This float lifts a rubber closure onto a full tank's vapour outlet and pulls it open as fuel falls. Datum: the housing's floor, on its axis, where the float rests.

Six ribs guide it, on a 36.5 mm circle at the floor, widening 0.6 degrees a side up to 68 mm. Travel is 6 mm. A slender 6.5 mm spring stands round a 14 mm high post in the middle. It is 59.5 mm long with the float down, pushing 0.16 N there, 0.10 N at the top.

The closure sits in a plate, 1.6 mm thick, with its top at 66.3 mm and two 3 mm holes at x ±12.5. Its stem has a 2.5 mm pilot hole, whose mouth is at 63.1 mm. The float must shut that hole, open it first, then pull the closure off by one edge. Shut at 54 mm of fuel. Petrol, 100,000 a year.

A bell that traps air can't soak up fuel or leak full, so the float is a thin acetal moulding, open below, with 1.5 mm walls. At about 0.2 N it outweighs the spring and so opens by itself. Two windows end 41.5 mm up; outside the middle tube, air stays only above them, and that sets the shutting level.

The foot and a band at the head run in the ribs with 0.25 mm of play each, so the bell can't tilt far. A tube down the middle surrounds the spring and keeps it from buckling.

On the roof a ball nose of 2 mm radius closes the pilot hole and lets the closure swivel to its seat. Four low ribs limit its tilt. Two 2.6 mm pegs pass through the plate and are staked over. The sinking float drops 1.5 mm, which opens the pilot, before the shorter peg catches; the other is 0.8 mm longer, so the closure peels from one side.

The part in CadQuery (millimetres):

```python
"""Vent float, at rest on the housing's floor, which lies at z = -85.5; the axis is x = y = 0."""

from math import radians, tan
import cadquery as cq

DRAFT = 0.6
WALL = 2
VENT_D = 46
VENT_BOTTOM = -87.5
SEAT_Z = -12
VENT_LIFT = 6
VENT_FLOAT_D = 36
VENT_ROOF = -24
CLOSURE_T = 1.2
PILOT_LIFT = 1.5
PEEL = 0.8
NOSE_R = 2
CARRIER_D, CARRIER_T, HANGER_X, HANGER_D, BLEED_Z, BLEED_W, BLEED_H = 21, 1.6, 12.5, 2.6, -44, 8, 5
VENT_FLOOR, CARRIER_TOP = VENT_BOTTOM + WALL, SEAT_Z - VENT_LIFT - CLOSURE_T
VENT_SPRING_D = 6.5


def lean(height):
    """How far a drafted face moves in over a height."""
    return abs(height) * tan(radians(DRAFT))


def turned(*corners):
    """A profile of corners (radius, z), revolved about z."""
    return cq.Workplane("XZ").polyline(corners).close().revolve(360, (0, 0, 0), (0, 1, 0))


def post(d, root, tip):
    """A boss or core pin of diameter d at its root, drafted toward its tip."""
    return turned((0, root), (d / 2, root), (d / 2 - lean(tip - root), tip), (0, tip))


def stake(d, t, staked):
    """A peg through a sheet of thickness t above z = 0: with its head as staked, or plain as moulded."""
    r, head, high = d / 2, d * 0.8, d * 0.35
    if staked:
        end = [(r, t), (head, t), (head, t + high), (0, t + high)]
    else:
        end = [(r, t + high * (head / r) ** 2), (0, t + high * (head / r) ** 2)]
    return turned((0, 0), (r, 0), *end)


staked = True

head, sill = VENT_FLOAT_D / 2 + lean(VENT_ROOF - VENT_FLOOR), CARRIER_TOP - CARRIER_T - 0.3

# this band and the foot have the same play in the drafted ribs
band = turned(
    (0, VENT_ROOF - 4), (head - 1.5, VENT_ROOF - 4), (head, VENT_ROOF - 2.5), (head, VENT_ROOF), (0, VENT_ROOF)
).edges(">Z").fillet(0.8)
cavity = post(VENT_FLOAT_D - 3, VENT_FLOOR, VENT_ROOF - WALL).edges(">Z").fillet(1)

windows = cq.Workplane("XY", origin=(0, 0, BLEED_Z - BLEED_H)).box(
    2 * VENT_D, BLEED_W, BLEED_H, centered=(True, True, False)
)

# the nose shuts the pilot hole, and the closure swivels on it
nose = cq.Workplane("XY", origin=(0, 0, VENT_ROOF)).sphere(NOSE_R, angle1=0)

# they limit its tilt
ribs = (
    cq.Workplane("XY", origin=(0, 0, VENT_ROOF))
    .polarArray((7.5 + CARRIER_D / 2) / 2, 45, 360, 4)
    .rect(CARRIER_D / 2 - 7.5, 1.4)
    .extrude(sill - VENT_ROOF, taper=DRAFT)
)

bell = (
    post(VENT_FLOAT_D, VENT_FLOOR, VENT_ROOF)
    .union(band)
    .cut(cavity)
    .cut(windows)
    .union(post(VENT_SPRING_D + 5, VENT_ROOF - 1, VENT_ROOF - 42))
    .cut(post(VENT_SPRING_D + 1.6, VENT_ROOF - 42, VENT_ROOF - WALL))
    .union(nose)
    .union(ribs)
)

# the sinking float first opens the pilot hole, then peels the closure off by the shorter peg
for x, drop in ((HANGER_X, PILOT_LIFT), (-HANGER_X, PILOT_LIFT + PEEL)):
    bell = bell.union(post(HANGER_D + 0.6, VENT_ROOF, sill).translate((x, 0, 0)))
    bell = bell.union(stake(HANGER_D, CARRIER_TOP + drop - sill, staked).translate((x, 0, sill)))

result = bell
```
